Turning at up to 5,000 rpm, the shaft of a servo motor delivers 8.1 Nm through a 19 mm end, 40 mm long, with a 6 mm key and an M6 thread, and bears 990 N at the middle of that end up to 1,000 rpm, and 580 N there at 5,000 rpm. Behind the shoulder of the end, which is the datum, come a 24 mm seal lip between 1.5 and 8.5 mm, a 25x52x15 mm bearing at 13 mm that fixes the shaft endwise, a 90 mm long rotor core of 25 mm bore at 57 mm with an 8 mm ring at each end, a keyed brake hub of 22 mm bore and 16 mm length at 167.5 mm, a 17x40x12 mm bearing at 209 mm, and an encoder of 10 mm bore that seats at 236 mm under an M4 screw. Each year 1,500 are made.

Parts go on from both ends, so the diameters fall away each way from a 31 mm collar, which is also the front bearing's shoulder. C45 bar is turned, then ground between centres so that all seats run true. Bending at the 19 mm shoulder is 990 x 20/673 = 29 MPa, which C45 takes easily.

The seal's track is hardened and led in by a gentle 0.8 mm cone to spare the lip. At 24 mm it lets the 25 mm bearing pass over untouched. The core seat is 25.04 mm, so the shrunk core needs no key.

Circlip grooves hold the front bearing and the brake hub, and the step from 22 to 17 mm stops the rear bearing. Both keyways are 3.5 mm deep and face the same way, so one milling set-up cuts them.

CAD program (CadQuery, mm):

```python
"""Shaft."""

from math import radians, tan
import cadquery as cq

pitch = {3: 0.5, 4: 0.7, 5: 0.8, 6: 1}
drill_point = 140
track_d = 24
front_bearing = (25, 33.6, 52, 15)  # 6205: bore, inner ring, outside, width
front_bearing_x = 13
retainer_x = front_bearing_x + front_bearing[3]
rear_bearing = (17, 24.4, 40, 12)  # 6203
rear_bearing_x = 209
stack_x = 57
core_bore = 25
core_press = 0.04
ring_width = 8
end_d = 19
end_length = 40
key_width = 6
keyway_depth = 3.5
keyway_end_x = -3
keyway_width = key_width - 0.02  # P9
end_thread, end_drill = 16, 21  # M6
end_centre, tail_centre = 8, 5.5  # mouths of the 60 degree centres
seat_press, collar_d, front_seat_x, slip = 0.01, 31, 9.5, 0.02
hub_bore = 22  # its step gives the rear bearing the shoulder of 21.2 that it needs
tail_d, tail_x, shaft_end_x, tail_thread, tail_drill = 10, 222, 236, 10, 13
front_groove_d = 23.9
rear_groove_d = 21
clip_groove_width = 1.3
shaft_chamfer, track_lead = 0.3, 0.8
core_seat_x = stack_x - ring_width
brake_hub_x = 167.5
brake_hub_length = 16
brake_key_length = 14
rear_clip_x = brake_hub_x + brake_hub_length
brake_key_x = brake_hub_x + brake_hub_length / 2


def slope(angle):
    return tan(radians(angle))


def round_piece(corners):
    """A solid of revolution about Z, from corners (diameter, z)."""
    points = [(d / 2, z) for d, z in corners]
    return cq.Workplane("XZ").polyline(points).close().revolve(360, (0, 0), (0, 1))


def tapped_hole(d, thread, drilled, centre):
    """A blind tapped hole with a 60 degree centre, that goes down from the origin."""
    core = d - pitch[d]
    return round_piece([(0, 0), (centre, 0), (d, -(centre - d) / 2 / slope(30)),
                        (d, -thread), (core, -thread), (core, -drilled),
                        (0, -drilled - core / 2 / slope(drill_point / 2))])


shaft_steps = [  # diameter, from, to
    (end_d + seat_press, -end_length, 0),
    (track_d, 0, front_seat_x),
    (front_bearing[0] + seat_press, front_seat_x, retainer_x),
    (collar_d, retainer_x, core_seat_x),
    (core_bore + core_press, core_seat_x, brake_hub_x),
    (hub_bore - slip, brake_hub_x, rear_bearing_x),
    (rear_bearing[0] + seat_press, rear_bearing_x, tail_x),
    (tail_d - slip, tail_x, shaft_end_x)]
clip_grooves = ((front_groove_d, front_bearing_x - clip_groove_width), (rear_groove_d, rear_clip_x))


def lead_length(d):
    """Of the lead-in to that diameter: the seal's is a gentle cone."""
    return track_lead if d == track_d else shaft_chamfer


corners = [(0, -end_length)]
for d, start, end in shaft_steps:  # each step has its lead-in on the side away from the collar
    front = [(d - 2 * shaft_chamfer, start), (d, start + lead_length(d))] if start < core_seat_x else [(d, start)]
    rear = [(d, end - shaft_chamfer), (d - 2 * shaft_chamfer, end)] if end > retainer_x else [(d, end)]
    corners += front + rear
corners.append((0, shaft_end_x))
shaft = round_piece(corners)

for d, x in clip_grooves:
    shaft = shaft.cut(
        cq.Workplane("XY", origin=(0, 0, x)).circle(collar_d / 2).circle(d / 2).extrude(clip_groove_width))

for d, middle, length in ((end_d, keyway_end_x - end_length, 2 * end_length), (hub_bore, brake_key_x, brake_key_length)):
    shaft = shaft.cut(
        cq.Workplane("YZ", origin=(d / 2 - keyway_depth, 0, middle))
        .slot2D(length, keyway_width, 90)
        .extrude(key_width))

shaft = shaft.cut(
    tapped_hole(6, end_thread, end_drill, end_centre)
    .rotate((0, 0, 0), (1, 0, 0), 180)
    .translate((0, 0, -end_length)))
shaft = shaft.cut(
    tapped_hole(4, tail_thread, tail_drill, tail_centre).translate((0, 0, shaft_end_x)))

result = shaft
```
